The ring is the tread of a cam follower: it rolls on a cam and turns on needles round a fixed axle. Measure from the ring's middle plane, positive away from the lever.

- Cam: cut for a 35 mm roller, 0 to -0.05 mm; it spans -7.8 to +8.2.
- Lever's face at -9.8, which the ring must never touch.
- 24 needles, 2 x 11.8 mm, on a 20.48 mm raceway; diametral play 0.02 mm.
- Two fixed discs, 27.2 mm across, with inner faces at -7.0 and +7.0, flat out to 26.8 mm. They locate the ring with 0.2 mm of total float.
- Two rubber seals turn with the ring. Each has a flat back, a bead 31 mm across and a crest 1.3 mm high at 29.4 mm, to be squeezed by 0.2 mm. The backs sit at -7.0 and +7.0.
- Load: 3,000 N running, 15,000 N standing.
- Quantity: 20,000 a year.

Needles press on the bore and the cam on the tread, so the ring is hard right through: 100Cr6, turned from tube, hardened and ground, with the bore honed to 24.5 mm.

It is 18 mm wide, which leaves 0.8 mm to the lever, or 0.7 mm at the end of the float. With 0.6 mm edge radii, the flat tread still covers the whole cam.

A recess in each side, 29 mm across and 2 mm deep, takes a disc with 0.9 mm of room round it. At its floor, a groove 31 mm across and 1.1 mm wide squeezes the seal's 1.3 mm crest. The steel over the groove is 2 mm thick.

The discs run on separate faces, ground 0.1 mm below the recess floors and out to 28 mm, so grinding leaves the seal's seat alone. These faces are 13.8 mm apart, which gives the 0.2 mm float.

The part in CadQuery (millimetres):

```python
"""Outer ring."""

import cadquery as cq

RING_D, RING_W, RING_EDGE = 35, 18, 0.6
RING_BORE, BORE_BREAK = 24.5, 0.1
RECESS_D, RECESS_DEPTH, EDGE_BREAK = 29, 2, 0.2
GROOVE_D, GROOVE_W = 31, 1.1  # holds the seal, at the floor of each recess
THRUST_D, THRUST_DEPTH = 28, 2.1  # a face ground into each floor, which a fixed disc runs on

top = RING_W / 2
floor = top - RECESS_DEPTH
thrust = top - THRUST_DEPTH

# Upper half of the ring
ring = (
    cq.Workplane("XZ")
    .polyline(
        [
            (RING_BORE / 2, 0),
            (RING_D / 2, 0),
            (RING_D / 2, top),
            (RECESS_D / 2, top),
            (RECESS_D / 2, floor + GROOVE_W),
            (GROOVE_D / 2, floor + GROOVE_W),
            (GROOVE_D / 2, floor),
            (THRUST_D / 2, floor),
            (THRUST_D / 2, thrust),
            (RING_BORE / 2, thrust),
        ]
    )
    .close()
    .revolve(360, (0, 0, 0), (0, 1, 0))
)
ring = ring.edges(cq.selectors.RadiusNthSelector(0)).edges(">Z").chamfer(BORE_BREAK)
ring = ring.faces(">Z").edges(cq.selectors.RadiusNthSelector(-1)).fillet(RING_EDGE)
ring = ring.faces(">Z").edges(cq.selectors.RadiusNthSelector(0)).chamfer(EDGE_BREAK)

result = ring.mirror("XY", union=True)
```
